Closes the gap between a plastic pipe and the dome or cap at its end, on a hull for 30 m depth (0.3 MPa outside). Both ends use the same piece; four a year. Datum: the outer face, z into the pipe.

- Pipe: 160 outside, bored to 146 for 25 mm, with a 2.5 mm lead-in. Its end lies at z = 15.
- Seals: two O-rings 140 x 3 in the pipe, one 125 x 2.5 under dome or cap.
- Dome or cap: six M3 screws on a 145 circle, entering 6 mm. The cap has a 116.85 x 2 pilot, and a 3 mm dowel 71.5 from the axis at 30 degrees, entering 4 mm.
- A 10 mm thick saddle centred at z = 5.25 grips a 152 diameter. Its flat crown, 73 from the axis at 90 degrees, must stop rotation.
- A 116.4 mm frame slides through, coming from a liner pipe 125 to 125.4 outside and 119 to 120.4 inside.

Round seats and three seals call for one turned piece, so I cut it from 6061 and anodise it against sea water.

The spigot is 145.85 mm in the 146 mm pipe. Grooves of 141.2 mm leave 2.4 mm for the 3 mm rings, a 20 % squeeze. The face groove is 1.9 mm deep, for 24 %. Its inner wall is 126 mm across, so the ring hugs the side that outside pressure pushes it toward.

A 160 mm collar bears on the pipe's end. At depth 0.3 x 20,100 mm2 = 6,000 N passes there, at about 2 MPa.

The neck is 10.5 mm long for the 10 mm saddle, and a milled flat at 73 mm meets its crown. The screws start at 0 degrees, so none falls under that flat.

The bore is 117 mm. Behind it a 126 mm seat takes the liner, and a ramp lifts the sliding frame from liner to bore.

The bore also centres the cap, so its mouth chamfer is only 0.5 mm. The last 0.5 mm of the 2 mm pilot is chamfered too, which leaves 1 mm of straight length engaged. With a 1.5 mm mouth none would engage.

The part in CadQuery (millimetres):

```python
"""Seal flange."""

import math
import cadquery as cq

LEAD_IN = 1  # chamfer at the mouth of the liner's seat
TUBE_D = 160
LEAD_L, LEAD_R = 2.5, 0.9  # 20 degree taper that guides the spigot into the pipe
FLANGE_BORE, NECK_D, NECK_L, COLLAR_L, SPIGOT_D, SPIGOT_L = 117, 152, 10.5, 4.5, 145.85, 22
NECK_FLAT = 73  # from the axis; it bears on the saddle's crown, and so holds the camera level
COLLAR_END = NECK_L + COLLAR_L
FLANGE_L = COLLAR_END + SPIGOT_L
RADIAL_GROOVE_D = 141.2
RADIAL_GROOVE_W = 4
RADIAL_GROOVE_ZS = (19, 27)
FACE_GROOVE_D = 126
FACE_GROOVE_W = 3.5
FACE_GROOVE_H = 1.9
BOLT_R, BOLTS, BOLT_TAP_L, BOLT_DRILL_L = 72.5, 6, 8, 10
EDGE = 0.5  # chamfer on turned edges
LINER_SEAT_D = 126
LINER_SEAT_L = 5
LINER_RAMP = 2
MOUTH = 0.5  # chamfer of the flange's bore; any longer, and it takes the straight length that centres the cap's pilot
DOWEL_HOLE = 3.2
DOWEL_HOLE_L = 6
DOWEL_R = 71.5
DOWEL_ANGLE = 30
DOWEL_AT = (DOWEL_R * math.cos(math.radians(DOWEL_ANGLE)), DOWEL_R * math.sin(math.radians(DOWEL_ANGLE)))


def box_loop(x0, x1, z0, z1):
    return [(x0, z0), (x1, z0), (x1, z1), (x0, z1)]


def turned(profile):
    """A turned piece from its half section (radius, z)."""
    return cq.Workplane("XZ").polyline(profile).close().revolve(360, (0, 0, 0), (0, 1, 0))


def tapped_hole(d, pitch, tap_l, drill_l):
    """A blind hole that ends in the drill's point, entering at z = 0 toward +z."""
    drill = d - pitch
    return turned([(0, 0), (d / 2, 0), (d / 2, tap_l), (drill / 2, tap_l), (drill / 2, drill_l), (0, drill_l + 0.3 * drill)])


bore, neck, collar, spigot, seat, floor = FLANGE_BORE / 2, NECK_D / 2, TUBE_D / 2, SPIGOT_D / 2, LINER_SEAT_D / 2, FLANGE_L - LINER_SEAT_L
hole = tapped_hole(3, 0.5, BOLT_TAP_L, BOLT_DRILL_L).val()
flange = turned([(bore + MOUTH, 0), (neck - EDGE, 0), (neck, EDGE), (neck, NECK_L), (collar - EDGE, NECK_L), (collar, NECK_L + EDGE),
                 (collar, COLLAR_END - EDGE), (collar - EDGE, COLLAR_END), (spigot, COLLAR_END), (spigot, FLANGE_L - LEAD_L), (spigot - LEAD_R, FLANGE_L),
                 (seat + LEAD_IN, FLANGE_L), (seat, FLANGE_L - LEAD_IN), (seat, floor), (bore + LINER_RAMP, floor), (bore, floor - LINER_RAMP), (bore, MOUTH)])
for z in RADIAL_GROOVE_ZS:
    flange = flange.cut(turned(box_loop(RADIAL_GROOVE_D / 2, collar, z, z + RADIAL_GROOVE_W)))
flange = flange.cut(turned(box_loop(FACE_GROOVE_D / 2, FACE_GROOVE_D / 2 + FACE_GROOVE_W, 0, FACE_GROOVE_H)))
flange = flange.cut(cq.Workplane("XY").box(NECK_D, 10, NECK_L, centered=(True, False, False)).translate((0, NECK_FLAT, 0)))
flange = flange.cut(cq.Workplane("XY").pushPoints([DOWEL_AT]).circle(DOWEL_HOLE / 2).extrude(DOWEL_HOLE_L))
flange = flange.cut(cq.Workplane("XY").polarArray(BOLT_R, 0, 360, BOLTS).eachpoint(lambda loc: hole.moved(loc)))

result = flange
```
